The long member of a robot's forearm, between two end fittings that are bonded on.
- Datum: the elbow axis. The wrist axis is 750 away.
- Elbow fitting: bore 88.7, stop at 120, 42 deep; four M3 screws 31 from the stop.
- Wrist fitting: same bore, stop at 673, 32 deep; four M3 screws 21 from the stop.
- The screws only keep the fittings from turning while the adhesive sets. Both rings are evenly spaced and in line with each other, which sets the wrist axis parallel to the elbow axis.
- Up to 600 N m of bending at the elbow end in a brake stop. About 30 kg hangs beyond, and sag should stay under 1 mm.
- A 7 mm bundle of leads runs inside. Band clamps outside carry a hose and are bought to suit.
- 200 a year.

Sag decides the section. With 30 kg at 750 mm, 6061 tube of 90 x 3.5 gives 294 x 750³ / (3 x 69,000 x 891,000) = 0.7 mm, treating the whole length as tube. It weighs 1.4 kg.

Drawn tube isn't true enough for a bonded joint, so after sawing to 553 I turn both ends to 88.5. That leaves an even 0.1 mm of adhesive in the fittings' bores. The turned lengths are 42.5 and 32.5, just longer than the sockets.

The weakest section is where the turned end leaves the elbow fitting, with a wall of 2.75. There 600 N m gives 600,000 / 15,400 = 39 MPa, far below yield. The M3 threads go straight through that wall, which is enough for screws that only locate. The tube is anodised black.

CAD program (CadQuery, mm):

```python
"""Forearm tube. z = 0 is its end at the elbow fitting's stop, 120 from the elbow axis, and z runs toward the wrist."""

import cadquery as cq

LEAD = 0.5  # lead-in chamfer

# reach of the bosses from the housing's axis
MEDIUM_REACH = 112
SMALL_REACH = 69

FOREARM = 750  # from axis to axis
FORE_D = 90
FORE_WALL = 3.5
TUBE_TURNED = 1.5
FORE_COLLAR_LENGTH = 50
WRIST_COLLAR_LENGTH = 40
TUBE_STOP = 8
TUBE_SCREW = 3
TUBE_SCREWS = 4
TUBE_SCREW_IN = 11

length = FOREARM - MEDIUM_REACH - SMALL_REACH - 2 * TUBE_STOP
seat = FORE_D - TUBE_TURNED
bore = FORE_D - 2 * FORE_WALL

# the turned seats end a little past the collars
near, far = (c - TUBE_STOP + LEAD for c in (FORE_COLLAR_LENGTH, WRIST_COLLAR_LENGTH))
middle = (
    cq.Workplane("XY", origin=(0, 0, near))
    .circle(FORE_D / 2)
    .extrude(length - near - far)
)

tube = (
    cq.Workplane("XY")
    .circle(seat / 2)
    .extrude(length)
    .faces("|Z")
    .edges()
    .chamfer(LEAD)
    .union(middle)
    .faces(">Z")
    .workplane(origin=(0, 0, 0))
    .hole(bore)
)

# radial screw holes in both seats
screw_near, screw_far = (
    c - TUBE_SCREW_IN - TUBE_STOP for c in (FORE_COLLAR_LENGTH, WRIST_COLLAR_LENGTH)
)
screws = (
    cq.Workplane("YZ")
    .pushPoints([(0, screw_near), (0, length - screw_far)])
    .circle(TUBE_SCREW / 2)
    .extrude(FORE_D / 2)
)
for k in range(TUBE_SCREWS):
    tube = tube.cut(screws.rotate((0, 0, 0), (0, 0, 1), 360 * (k + 0.5) / TUBE_SCREWS))

result = tube
```
